Behind the exit slit of our spectrophotometer, a small stepper must put one of five things in the beam: nothing, one of three glass filters, or a dark stop. Design the carrier, for 3,000 instruments a year.

The datum is the motor's mounting face, with the shaft pointing up. The shaft is 5 mm thick and ends at 24 mm, with a flat 2 mm from its axis above 5 mm. One step is 1.8°.

The beam runs level at 29 mm, straight across the shaft's axis. It starts at the slit, 28 mm before the axis, 1.6 mm high, and widens by 1 mm in 6. The filters are 8 x 16 x 2 mm, 0.7 g each, and stand square to it.

There is free room 25 mm round the axis, from 9 to 42 mm high. No home sensor is fitted; the control finds home when the detectors go dark. Stray light must not be reflected. The only load is the wheel's own inertia.

The beam crosses above the shaft, so the wheel has to stay low in the middle. At the hub's far edge, 4 mm past the axis, the beam is 1.6 + 32 / 6 = 6.9 mm high and its lower edge is at 25.5 mm. The hub's cap is only 1.1 mm thick over the shaft's end, which leaves 0.4 mm.

Five places 36° apart, 20 motor steps each, fill one side of the disc. The opposite side, where the beam leaves, stays empty. In a full turn the vane darkens the beam there too, but only for a few steps, against about 11 on the slit's side; the control must take the middle of the longer dark as home. It must do so in light that all three glasses pass, such as 700 nm, because a glass that blocks the light stays dark as long as the vane. On a 16 mm radius the slots keep 1.4 mm of wall between them.

It is moulded in black PBT with 30% glass, so slots, dark vane and hub come in one shot and reflect little. The slots are 2.2 mm deep and leave 0.1 mm round the glass for adhesive. The beam then crosses the middle of the glass that stands free.

The D-shaped bore sets the angle and its closed end sets the height on the shaft. It tapers for the mould and fits closest at the top. Below the disc the 12.4 mm hub has room for an M3 set screw, tapped after moulding.

CAD program (build123d, mm):

```python
"""Filter wheel. Its zero height is the floor of the slots, 20 mm above the motor's mounting face.

The beam comes from -X. BENCH_Z, UNDER_Z, SHAFT_Z and FILTER_Z are heights in the instrument; UNDER_Z is the motor's mounting face.
"""

from math import radians, tan
from build123d import *

ADD = Mode.ADD
CUT = Mode.SUBTRACT
UP = (Align.CENTER, Align.CENTER, Align.MIN)
WALL = 3
BENCH_Z = 80
UNDER_Z = BENCH_Z - WALL
FILTER_R = 16
FILTER_STEP = 36
FILTER_SIZE = (2, 8, 16)
FILTER_Z = 97
FILTER_HUB_D, FILTER_SET = 12.4, -4.7
SHAFT_D = 5
SHAFT_L = 24
SHAFT_FLAT = 2
SHAFT_Z = UNDER_Z + SHAFT_L  # the shaft's end, on which the wheel sits


def peg(points, d, root, tip, mode=ADD, draft=0.6):
    """Round bosses or cored holes, d across at the root and narrowing to the tip."""
    h = abs(tip - root)
    with Locations([Location((*p, root), (0 if tip > root else 180, 0, 0)) for p in points]):
        if draft:
            Cone(d / 2, d / 2 - h * tan(radians(draft)), h, align=UP, mode=mode)
        else:
            Cylinder(d / 2, h, align=UP, mode=mode)


def pull(sketch, root, tip, mode=ADD, draft=0.6):
    """Extrudes a plan from the height root, narrowing to the height tip."""
    face = sketch.face()
    solid = extrude(face if face.normal_at().Z > 0 else -face, abs(tip - root), taper=draft, mode=Mode.PRIVATE)
    add(Pos(Z=root) * (solid if tip > root else solid.mirror(Plane.XY)), mode=mode)


def outline(points, r=0):
    with BuildSketch() as s:
        Polygon(*points, align=None)
        if r:
            fillet(s.vertices(), r)
    return s.sketch


def rect(x0, x1, y0, y1, r=0):
    return outline([(x0, y0), (x1, y0), (x1, y1), (x0, y1)], r)


def cross_hole(z, toward=(1, 0, 0)):
    """M3 thread for a set screw."""
    add(Solid.make_cylinder(1.5, 12, Plane((0, 0, z), z_dir=toward)), mode=CUT)


tapped = True

t, w, h = FILTER_SIZE
with BuildPart() as p:
    peg([(0, 0)], 2 * FILTER_R + 8, -1.3, 2.2, draft=1)
    peg([(0, 0)], FILTER_HUB_D, 0, -8)
    peg([(0, 0)], SHAFT_D + 3.4, 0, SHAFT_Z - FILTER_Z + 1.1)
    with BuildSketch(mode=Mode.PRIVATE) as shaft:
        Circle(SHAFT_D / 2 + 0.16)
        add(rect(SHAFT_FLAT + 0.16, 5, -5, 5), mode=CUT)
    pull(shaft.sketch, -8, SHAFT_Z - FILTER_Z, CUT)
    for k in (1, 2, 3):
        pull(Rot(Z=180 + k * FILTER_STEP) * rect(FILTER_R - t / 2 - 0.1, FILTER_R + t / 2 + 0.1, -w / 2 - 0.1, w / 2 + 0.1), 2.2, 0, CUT, 0)
    pull(Rot(Z=180 + 4 * FILTER_STEP) * rect(FILTER_R - 1, FILTER_R + 1, -w / 2, w / 2), 2.2, h)  # dark vane, by which it homes
    if tapped:
        cross_hole(FILTER_SET)

result = p.part
```
